Front half of a robot's display head, 3,000 a year, for classroom hands. Datum: middle of the seam with the rear shell; X sideways, Y up, Z forward, in mm.

The rear shell's outline is 60.8 x 45.2, with a camera hump 23.6 wide up to Y 32.2. Round notches in its side walls, 5.4 across and centred on the seam at Y ±13.5, take the rear halves of the key buttons. Four 1.7 mm tapping screws enter it from the front at (±9.7, 24.6) and (±30, −23.6).

- Window 58.2 x 42.6 x 1 on 0.3 tape, with a display 51.8 x 36.2 x 2.2 bonded behind the same tape.
- Camera: lens 7.6 across at Y 26.8, body 4 deep.
- Circuit board with its face at Z 1.4. It has switches behind the side walls near Y ±12, which need four keys; plug sockets at the top, X ±19, 6 wide and 2.9 high, on ears of the board 7.8 wide that reach into the top wall, to Y 22.4; a USB-C port below at X 16, which needs an opening of 13 x 6.8 for the plug's body, 0.4 mm of its height in the rear shell; a memory card, 11 wide, at X −30, Y −2, which lies behind the seam at Z −0.7 to 0, slides in through a slot of the rear shell and needs only a lead-in here; and speaker and microphones facing down between X −20 and −6.

All openings except those for window, lens and screws lie in the side walls, which normally means slides in the mould. I start every one of them at the seam instead, so the core forms them and the tool simply opens. The shell is ABS with 1.4 mm walls and 1° of draft.

The keys are part of the wall: tongues 8 mm long and 4.8 mm wide, thinned to 1.1 mm, each between two slits with rounded ends so that they don't crack there. A round button stands 0.6 mm proud on each.

The window drops into a rebate 1.3 mm deep, the thickness of glazing and tape, and finishes flush. Behind it a 1.2 mm ledge carries the tape, with an opening of 52.2 x 36.6 mm for the display. The four screw heads sink into 3.5 mm wells and seat at Z 2.6. Ears at the lower corners make room for two of them outside the board.

The part in CadQuery (millimetres):

```python
"""Head front shell."""

import math
import cadquery as cq

DRAFT = 1
WALL = 1.4
INNER_EDGE = 0.5
USB_PLUG = (13, 6.8)
HEAD_W = 60.8
HEAD_H = 45.2
HEAD_R = 3.8
HEAD_FRONT = 10.6
HUMP_W, HUMP_TOP, HUMP_FRONT, HUMP_FLARE = 23.6, 32.2, 5.8, 5
LENS_D = 7.6
LENS_Y = 26.8
HUMP_SCREW = (9.7, 24.6)
EAR = (30, -23.6)
EAR_D = 6
EAR_FRONT = 4.5
HEAD_WELL_D = 3.5
HEAD_CLEAR_D = 1.9
HEAD_SEAT = 2.6
KEY_Y, KEY_W, KEY_L, KEY_SLIT, KEY_PROUD = 13.5, 4.8, 8, 0.8, 0.6
KEY_T = 1.1
KEY_PAD = 0.1
SOCKET_X = 19
SOCKET = (6, 4.25, 2.9)
SOCKET_EAR = 7.8
CARD_Y = -2
CARD_SLOT = (12, 1.6)
CARD_LEAD_IN = 0.6
WINDOW, WINDOW_R, TAPE_T, LEDGE_T = (58.2, 42.6, 1), 2.6, 0.3, 1.2
DISPLAY = (51.8, 36.2, 2.2)
HEAD_BOARD = (57.6, 39.8, 1)
HEAD_BOARD_Z = 0.4
SOUND_SLOT_X = (-19.4, -14, -10, -6)
HEAD_USB_X = 16
HEAD_SCREWS = [(side * x, y) for x, y in (HUMP_SCREW, EAR) for side in (1, -1)]
HEAD_BOARD_FACE, TAPE_Z = HEAD_BOARD_Z + HEAD_BOARD[2], HEAD_FRONT - WINDOW[2] - TAPE_T


def lean(height, angle=DRAFT):
    return abs(height) * math.tan(math.radians(angle))


def oblong(w, h, r, x=0, y=0):
    return [(x + i * w / 2, y + j * h / 2, r) for i, j in ((-1, -1), (1, -1), (1, 1), (-1, 1))]


def outline(corners, z=0, inset=0):
    """A wire at height z with rounded corners, its sides moved inward by inset."""
    count = len(corners)
    points = [cq.Vector(c[0], c[1], z) for c in corners]
    ways = [(points[(k + 1) % count] - p).normalized() for k, p in enumerate(points)]
    bends = []
    for k, point in enumerate(points):
        before, after = ways[k - 1], ways[k]
        turn = math.atan2(before.cross(after).z, before.dot(after))
        point = point + (after - before) * (inset / math.sin(turn))
        r = corners[k][2] and max(corners[k][2] - math.copysign(1, turn) * inset, 0.3)
        reach, bulge = r * math.tan(abs(turn) / 2), r / math.cos(turn / 2) - r
        bends.append((point - before * reach, point + (after - before).normalized() * bulge, point + after * reach))
    edges = []
    for (start, middle, end), following in zip(bends, bends[1:] + bends[:1]):
        if (end - start).Length > 1e-5:
            edges.append(cq.Edge.makeThreePointArc(start, middle, end))
        if (following[0] - end).Length > 1e-5:
            edges.append(cq.Edge.makeLine(end, following[0]))
    return cq.Wire.assembleEdges(edges)


def drafted(corners, z0, z1, inset=0, edge=0):
    """A solid whose wall leans inward from z0 to z1, and ends in a bevel of that width."""
    top = inset + lean(z1 - z0)
    sections = [outline(corners, z0, inset), outline(corners, z1 - edge, top)]
    if edge:
        sections.append(outline(corners, z1, top + edge))
    return cq.Solid.makeLoft(sections, True)


def post(d, z0, z1, at=(0, 0)):
    """A round boss or cored hole, d across at z1 and wider toward z0."""
    return cq.Solid.makeCone(
        d / 2 + lean(z1 - z0), d / 2, abs(z1 - z0), cq.Vector(*at, z0), cq.Vector(0, 0, math.copysign(1, z1 - z0))
    )


HEAD_OUTLINE = oblong(HEAD_W, HEAD_H, HEAD_R)
HUMP_OUTLINE = [(HUMP_W / 2 + 0.6, HEAD_H / 2, HUMP_FLARE), (HUMP_W / 2, HUMP_TOP, 3), (-HUMP_W / 2, HUMP_TOP, 3), (-HUMP_W / 2 - 0.6, HEAD_H / 2, HUMP_FLARE)]
SEAM_OUTLINE = HEAD_OUTLINE[:3] + HUMP_OUTLINE + HEAD_OUTLINE[3:]
KEYS = [(i * (HEAD_W - WALL) / 2, j * KEY_Y) for i in (1, -1) for j in (1, -1)]
LEDGE_Z = TAPE_Z - LEDGE_T
KEY_X = HEAD_W / 2 - KEY_T - KEY_PAD


def key_slit(x, y):
    """A slit through the side wall; its end is round, so that the tongue doesn't crack there."""
    foot, tip = KEY_SLIT / 2, KEY_SLIT / 2 - lean(KEY_L, 0.6)
    return (
        cq.Workplane("YZ", origin=(x, 0, 0))
        .polyline([(y - foot, 0), (y + foot, 0), (y + tip, KEY_L), (y - tip, KEY_L)])
        .close()
        .extrude(WALL, both=True)
        .edges("|X and >Z")
        .fillet(0.3)
    )


KEY_SLITS = [key_slit(x, y + side * (KEY_W + KEY_SLIT) / 2) for x, y in KEYS for side in (1, -1)]


def head_notches():
    """The mouths of the two top sockets and the card, and in the bottom wall the ports of speaker, microphones and USB-C."""
    mouths = [(oblong(width, 5, 0, side * SOCKET_X, HEAD_H / 2), HEAD_BOARD_FACE + height + 0.1) for side in (1, -1) for width, height in ((SOCKET[0] + 0.6, SOCKET[2]), (SOCKET_EAR + 0.4, 0.2))]
    ports = [(oblong(width, 5, 0, x, -HEAD_H / 2), height) for x, width, height in [*((x, 1.8, 5) for x in SOUND_SLOT_X), (HEAD_USB_X, USB_PLUG[0], USB_PLUG[1] - 0.4)]]
    card = (oblong(4, CARD_SLOT[0], 0, -HEAD_W / 2, CARD_Y), CARD_LEAD_IN)
    return [drafted(corners, 0, height) for corners, height in (*mouths, *ports, card)]


brow = [(-20, HEAD_H / 2 - 3, 0), (20, HEAD_H / 2 - 3, 0), (20, HEAD_H / 2, 0), *HUMP_OUTLINE, (-20, HEAD_H / 2, 0)]
brow_sections = [outline(brow, HUMP_FRONT - 1, lean(HUMP_FRONT - 1)), outline(brow, HUMP_FRONT, 0.9)]
shell = (
    cq.Workplane(obj=drafted(SEAM_OUTLINE, 0, HUMP_FRONT - 1))
    .union(drafted(HEAD_OUTLINE, HUMP_FRONT - 1, HEAD_FRONT, lean(HUMP_FRONT - 1)), clean=False)
    .union(cq.Solid.makeLoft(brow_sections, True), clean=False)
)
for at in HEAD_SCREWS[2:]:
    shell = shell.union(post(EAR_D, 0, EAR_FRONT, at), clean=False)
shell = shell.cut(drafted(SEAM_OUTLINE, 0, HUMP_FRONT - WALL, WALL), clean=False)
shell = shell.cut(
    drafted(HEAD_OUTLINE, HUMP_FRONT - WALL, LEDGE_Z, WALL + lean(HUMP_FRONT - WALL), INNER_EDGE), clean=False
)
for at in HEAD_SCREWS[:2]:
    shell = shell.union(post(HEAD_WELL_D + 1.7, HUMP_FRONT - WALL + 0.2, 0, at), clean=False)

# rebate for the window, and the opening for the display behind it
window = (
    cq.Workplane("XY", origin=(0, 0, TAPE_Z))
    .rect(WINDOW[0] + 0.2, WINDOW[1] + 0.2)
    .extrude(2)
    .edges("|Z")
    .fillet(WINDOW_R + 0.1)
)
display = (
    cq.Workplane("XY", origin=(0, 0, LEDGE_Z))
    .rect(DISPLAY[0] + 0.4, DISPLAY[1] + 0.4)
    .extrude(2)
    .edges("|Z")
    .fillet(0.5)
)
lens = cq.Workplane("XY").center(0, LENS_Y).circle(LENS_D / 2 + 0.1).extrude(HUMP_FRONT)
shell = shell.cut(window, clean=False).cut(display, clean=False).cut(lens, clean=False)
for at in HEAD_SCREWS:
    shell = shell.cut(post(HEAD_WELL_D, HUMP_FRONT + 0.1, HEAD_SEAT, at), clean=False)
screw_holes = cq.Workplane("XY").pushPoints(HEAD_SCREWS).circle(HEAD_CLEAR_D / 2).extrude(HEAD_SEAT)
shell = shell.cut(screw_holes, clean=False)
for notch in head_notches():
    shell = shell.cut(notch, clean=False)

# each key is a thinned tongue of the side wall with a round button
for slit in KEY_SLITS:
    shell = shell.cut(slit, clean=False)
for x, y in KEYS:
    thinning = drafted(oblong(1, KEY_W + KEY_SLIT, 0, math.copysign(HEAD_W / 2 - KEY_T - 0.5, x), y), 0, KEY_L - 0.1)
    shell = shell.cut(thinning, clean=False)
for x, y in KEYS:
    button = cq.Solid.makeCone(
        KEY_W / 2 - 0.05,
        KEY_W / 2 - 0.3,
        KEY_PAD + KEY_T + KEY_PROUD,
        cq.Vector(math.copysign(KEY_X, x), y, 0),
        cq.Vector(math.copysign(1, x), 0, 0),
    )
    shell = shell.union(button, clean=False)

result = shell
```
